Close the wiring room at the back of a servo motor against dust and water jets (IP65). It comes off for service, and 3,000 are needed a year.

The room's rear face is z = 0, with the motor toward +z, the shaft axis at x = y = 0 and y up. The opening is 76 mm wide, from y = −38 to +44.5, with 10 mm corner radii; its two lower corners are cut off at 45°, 39 mm from the axis. The face round it is 85 mm across, up to y = 49, and follows the motor's lobed corners below. Four M3 holes are tapped in it, at (±38.9, 45.4) and (±24.5, −38.75). Wire connectors inside come to within 2 mm of the face. The seal is a nitrile O-ring of 1.5 mm cord, about 92 mm inside when round. The case can reach 110 °C.

A cover with a groove that follows a six-cornered opening would take long to mill. Die casting in A380 gives groove, lip and holes at once, and nothing needs machining.

The plate is 3 mm thick. The groove is 2 wide and 1.15 deep, so the cord is squeezed by 23% and 1.85 mm of metal stays behind it. It runs 2 mm outside the opening, near the middle of a land that is only 4.5 mm wide at the sides.

All four 3.4 mm screw holes lie outside the groove, by 0.7 mm at the upper corners and 1 mm below. The screws therefore need no seals of their own.

A lip 1.2 mm high drops into the opening with 0.25 mm of play and places the cover while the screws are started. It stays 0.8 mm short of the connectors. The outer edge leans in by 3° for the die and is rounded by 0.5 mm. With straight walls the groove and the screw holes would drag in the die, so they have about 3° too: the groove is 2 mm wide at its mouth and narrows to 1.88 mm at its floor, and the holes widen from 3.4 mm at the inner face to 3.7 mm at the outer.

CAD program (build123d, mm):

```python
"""Rear cover. Its inner face is z = 0, with the lip in front of it."""

from math import radians, sin
from build123d import *

BODY = 85.5
REAR_BODY = 85
LOBE_OFFSET, LOBE_R, RECESS_R = 23.5, 5, 8
LOBE_HEIGHT = BODY / 2 - LOBE_R
BOX_HEIGHT = 49
BLEND_R = 2
DRAFT = 1
EDGE = 0.5
GLAND_W = 2
GLAND_DEPTH = 1.15
ROOM_HALF, ROOM_TOP, ROOM_SLANT, ROOM_CORNER_R = 38, 44.5, 39, 10
COVER_T, COVER_LIP_H, COVER_LIP_T, COVER_PLAY, COVER_GLAND = 3, 1.2, 2, 0.25, 2
COVER_SCREW_HOLE, COVER_SCREW_MOUTH = 3.4, 3.7  # at the inner face and at the outer, as draft
COVER_SCREW_INSET = 3.6
COVER_SCREWS = [(s * x, y) for s in (-1, 1) for x, y in ((REAR_BODY / 2 - COVER_SCREW_INSET, BOX_HEIGHT - COVER_SCREW_INSET), (LOBE_OFFSET + 1, -LOBE_HEIGHT - 1))]


def outline(points, plane=Plane.XY):
    """A polygon; a third number rounds that corner."""
    with BuildSketch(plane) as sketch:
        Polygon(*[p[:2] for p in points], align=None)
        for p in points:
            if len(p) == 3:
                fillet(sketch.vertices().sort_by_distance((*p[:2], 0))[0], p[2])
    return sketch.sketch


def fourfold(quarter):
    points = []
    for _ in range(4):
        points += quarter
        quarter = [(-y, x, r) for x, y, r in quarter]
    return points


def lobed(across):
    """The body's corners at that width across the flats."""
    half, grow = across / 2, (across - BODY) / 2
    lobe, root = LOBE_R + grow, RECESS_R - grow
    inner = LOBE_OFFSET + lobe
    return fourfold([(half, inner, lobe), (inner, inner, root), (inner, half, lobe)])


def drafted(points, wide, narrow, angle=DRAFT):
    """A prism along the axis that has that outline at z = wide, and leans in toward z = narrow."""
    with BuildPart() as part:
        extrude(outline(points, Plane.XY.offset(wide)), amount=narrow - wide, dir=(0, 0, 1))
        draft(part.faces().sort_by(Axis.Z)[1:-1], Plane((0, 0, wide), z_dir=(0, 0, narrow - wide)), angle)
    return part.part


def room(grow, z):
    """The wiring room's outline: square above, and with its lower corners cut off inside the lobes."""
    half, top, corner = ROOM_HALF + grow, ROOM_TOP + grow, ROOM_CORNER_R + grow
    knee = (ROOM_SLANT + grow) / sin(radians(45)) - half
    side = [(knee, -half, corner), (half, -knee, corner), (half, top, corner)]
    return outline(side + [(-x, y, r) for x, y, r in side[::-1]], Plane.XY.offset(z))


half = REAR_BODY / 2
with BuildPart() as gland:  # the O-ring's groove, narrower at its floor
    extrude(room(COVER_GLAND + GLAND_W / 2, 0), amount=-GLAND_DEPTH, taper=3 * DRAFT)
    extrude(room(COVER_GLAND - GLAND_W / 2, 0), amount=-GLAND_DEPTH, taper=-3 * DRAFT, mode=Mode.SUBTRACT)
with BuildPart() as part:
    add(drafted([(half, BOX_HEIGHT, BLEND_R), (-half, BOX_HEIGHT, BLEND_R), *lobed(REAR_BODY)[6:]], 0, -COVER_T, 3 * DRAFT))
    fillet(part.faces().sort_by(Axis.Z)[0].edges(), EDGE)
    extrude(room(-COVER_PLAY, 0), amount=COVER_LIP_H, taper=5)
    extrude(room(-COVER_PLAY - COVER_LIP_T, COVER_LIP_H), amount=-COVER_LIP_H, taper=10, mode=Mode.SUBTRACT)
    add(gland.part, mode=Mode.SUBTRACT)
    with Locations(*COVER_SCREWS):
        Cone(COVER_SCREW_MOUTH / 2, COVER_SCREW_HOLE / 2, COVER_T, align=(Align.CENTER, Align.CENTER, Align.MAX), mode=Mode.SUBTRACT)

result = part.part
```
